A ball bearing in the rear of a servo motor must stay in its seat when the shaft is pushed toward it. Heights run outward from the bracket's face round the seat.
- Bearing: outer ring 19 mm outside and 14.6 mm inside, standing 0.15 mm proud of the face at its full width of 6 mm, and up to 0.12 mm less when it is narrow. Its seat is 5.85 mm deep; the seat's shoulder and the face are each placed within 0.03 mm. The inner ring, 10.2 mm across, turns and must stay free.
- Fixing points: two M2 threads on the Y axis, 11.6 mm either side of the centre; screw heads are 1.6 mm high.
- Push: 74 N along the shaft, without play in either direction.
- Room: a 27.8 mm bore all round, and 2.6 mm above the face, screw heads included.
- 30,000 a year.

The bearing's width varies, so a plate that lies flat on the bracket would leave a narrow bearing loose. I make the plate a spring: the ring stands 0.15 mm proud, and the two screws bend the plate down over it. The narrowest bearing still stands 0.03 mm proud, but the tolerances of shoulder and face can together take all of that and leave it loose. So the bracket's drawing must tolerance the seat's depth directly, at 5.85 mm +0/-0.04; the plate then presses at any width within tolerance.

Stainless 301 strip, 0.8 mm thick, does this without plating. With the 1.6 mm heads it takes 2.4 of the 2.6 mm. At this volume it is pierced and blanked in a progressive die and then tumbled.

The body is 21.6 mm across with a 16.2 mm bore, so it laps the flat of the outer ring by about 1.2 mm and stays 3 mm clear of the turning one. Two ears of 4.2 mm carry 2.2 mm screw holes. Straight flanks run tangent from the body into the ears, which leaves no notch where the plate bends. The ears end 0.2 mm inside the 27.8 mm bore. The clamping force is still to be measured against the 74 N, on the narrowest bearing, which bends the plate least.

The part in build123d (millimetres):

```python
"""Bearing retainer."""

import math
from build123d import *

RETAINER_D, RETAINER_BORE, RETAINER_T, RETAINER_EAR_D = 21.6, 16.2, 0.8, 4.2
RETAINER_SCREW_R, RETAINER_ANGLES = 11.6, (90, 270)
BOARD_HOLE_D = 2.2


def polar(r, angle):
    return r * math.cos(math.radians(angle)), r * math.sin(math.radians(angle))


RETAINER_SPOTS = [polar(RETAINER_SCREW_R, a) for a in RETAINER_ANGLES]

with BuildPart() as retainer:
    with BuildSketch():
        with BuildLine():
            hub, ear = RETAINER_D / 2, RETAINER_EAR_D / 2
            lean = math.degrees(math.asin((hub - ear) / RETAINER_SCREW_R))
            (x, y), (u, v) = polar(hub, lean), polar(ear, lean)
            ThreePointArc((x, -y), (hub, 0), (x, y))
            for side in (1, -1):
                Line((x, side * y), (u, side * (RETAINER_SCREW_R + v)))
                RadiusArc((u, side * (RETAINER_SCREW_R + v)), (0, side * (RETAINER_SCREW_R + ear)), -side * ear)
            mirror(about=Plane.YZ)
        make_face()
        Circle(RETAINER_BORE / 2, mode=Mode.SUBTRACT)
        with Locations(*RETAINER_SPOTS):
            Circle(BOARD_HOLE_D / 2, mode=Mode.SUBTRACT)
    extrude(amount=RETAINER_T)

result = retainer.part
```
